Water must stay out of a gear case on an engine, even when it is hosed or briefly immersed. The plastic cover has a groove 2.4 mm wide and 2.5 mm deep, and closes flat against a machined aluminium rim. The groove's middle runs 2.6 mm inside an outline with corners at (-30.5, 11.6), (-29.8, -31.9), (34, -31.9), (42, -21.4), (55, -17.2), (71, -17.2), (76.2, 5.5), (76.4, 11.6), (75.8, 41.9) and (-29.9, 41.9), rounded by 30, 26, 7, 7, 15, 6, 20, 30, 22 and 19 mm. Light spring clips hold the cover, so the closing force has to stay low. The seal is fitted first and must not drop out while the cover is handled. 200,000 a year, -40 to 140 °C.

Silicone stays soft at -40 °C and lasts at 140 °C, so I compression-mould the ring in it, at 40 Shore A.

The clips are light, so I use a tapered lip instead of a full cord. It is 1.7 mm wide at its foot, narrows by 9 degrees a side to 0.7 mm, and has a rounded crest. It stands 3.1 mm high in the 2.5 mm groove, and the rim squeezes it by 0.6 mm, or 19%. The section is about 3.7 mm² in a groove of 6 mm², which leaves the rubber room to spread.

A lip this narrow would fall out of a 2.4 mm groove. Twelve round nibs along the foot, 2.6 mm across and 1.2 mm high, wedge it by 0.1 mm on each side. They stay below the crest, so they don't disturb the sealing line.

CAD program (FreeCAD, mm):

```python
"""Cover seal."""

from math import cos, radians, sin, tan
import FreeCAD as App
import Part
from FreeCAD import Vector


def polar(radius, angle):
    return Vector(radius * cos(radians(angle)), radius * sin(radians(angle)), 0)


MODULE_1, PINION_TEETH, WHEEL_TEETH = 0.7, 14, 64
MODULE_2, IDLER_TEETH, SECTOR_TEETH = 1, 12, 45
IDLER_ANGLE = 24
IDLER = polar(MODULE_2 * (IDLER_TEETH + SECTOR_TEETH) / 2, IDLER_ANGLE)
MOTOR = IDLER + Vector(MODULE_1 * (PINION_TEETH + WHEEL_TEETH) / 2, 0, 0)
PARTING = MOTOR.y
RIM_PLAN = [(-30.5, PARTING, 30), (-29.8, -31.9, 26), (34, -31.9, 7), (42, -21.4, 7), (55, -17.2, 15), (71, -17.2, 6),
            (76.2, 5.5, 20), (76.4, PARTING, 30), (75.8, 41.9, 22), (-29.9, 41.9, 19)]
GROOVE_IN = 3.8
GROOVE_OUT = 1.4
SEAL_W, SEAL_H, SEAL_TAPER, NIBS = 1.7, 3.1, 9, 12


def outline(corners, inset=0):
    """The rounded plan as a closed wire, which starts where the first corner's arc ends."""
    points = [Vector(x, y, 0) for x, y, _ in corners]
    arcs = []
    for i, (_, _, radius) in enumerate(corners):
        before = points[i] - points[i - 1]
        after = points[(i + 1) % len(points)] - points[i]
        # Normals that point into the plan, at the arc's start, middle and end
        n0 = Vector(-before.y, before.x, 0).normalize()
        n2 = Vector(-after.y, after.x, 0).normalize()
        n1 = (n0 + n2).normalize()
        bend = radius if before.cross(after).z > 0 else -radius
        center = points[i] + n1 * (bend / n1.dot(n0))
        arcs.append([center - n * (bend - inset) for n in (n0, n1, n2)])

    edges = []
    position = arcs[0][2]
    for start, middle_point, end in arcs[1:] + arcs[:1]:
        edges.append(Part.LineSegment(position, start).toShape())
        edges.append(Part.Arc(start, middle_point, end).toShape())
        position = end
    return Part.Wire(edges)


# A lip of 40 Shore A, drawn at its free height, which the rim squeezes by 19%; its nibs wedge it in the groove
middle = (GROOVE_IN + GROOVE_OUT) / 2
line = outline(RIM_PLAN, middle)
first = line.Edges[0]
start = first.valueAt(first.FirstParameter)
along = first.tangentAt(first.FirstParameter)
across = Vector(-along.y, along.x, 0)


def place(x, z):
    """A point of the section, across the line and up."""
    return start + across * x + Vector(0, 0, z)


top = SEAL_W / 2 - SEAL_H * tan(radians(SEAL_TAPER))
fillet = 0.3
# The top corners' arcs run from the tapered flank to the flat top
fillet_x = top - fillet * tan(radians((90 - SEAL_TAPER) / 2))
fillet_z = SEAL_H - fillet
rounding = [(fillet_x + fillet * cos(radians(a)), fillet_z + fillet * sin(radians(a)))
            for a in (SEAL_TAPER, (SEAL_TAPER + 90) / 2, 90)]
right = [place(x, z) for x, z in rounding]
left = [place(-x, z) for x, z in reversed(rounding)]
bottom_left, bottom_right = place(-SEAL_W / 2, 0), place(SEAL_W / 2, 0)
section = Part.Wire([
    Part.LineSegment(bottom_left, bottom_right).toShape(),
    Part.LineSegment(bottom_right, right[0]).toShape(),
    Part.Arc(*right).toShape(),
    Part.LineSegment(right[2], left[0]).toShape(),
    Part.Arc(*left).toShape(),
    Part.LineSegment(left[2], bottom_left).toShape(),
])
seal = line.makePipeShell([section], True, False, 1)

nibs = [
    Part.makeCylinder((GROOVE_IN - GROOVE_OUT) / 2 + 0.1, 1.2, point)
    for point in line.discretize(Number=NIBS + 1)[:NIBS]
]

result = seal.fuse(nibs).removeSplitter()
Part.show(result)
```
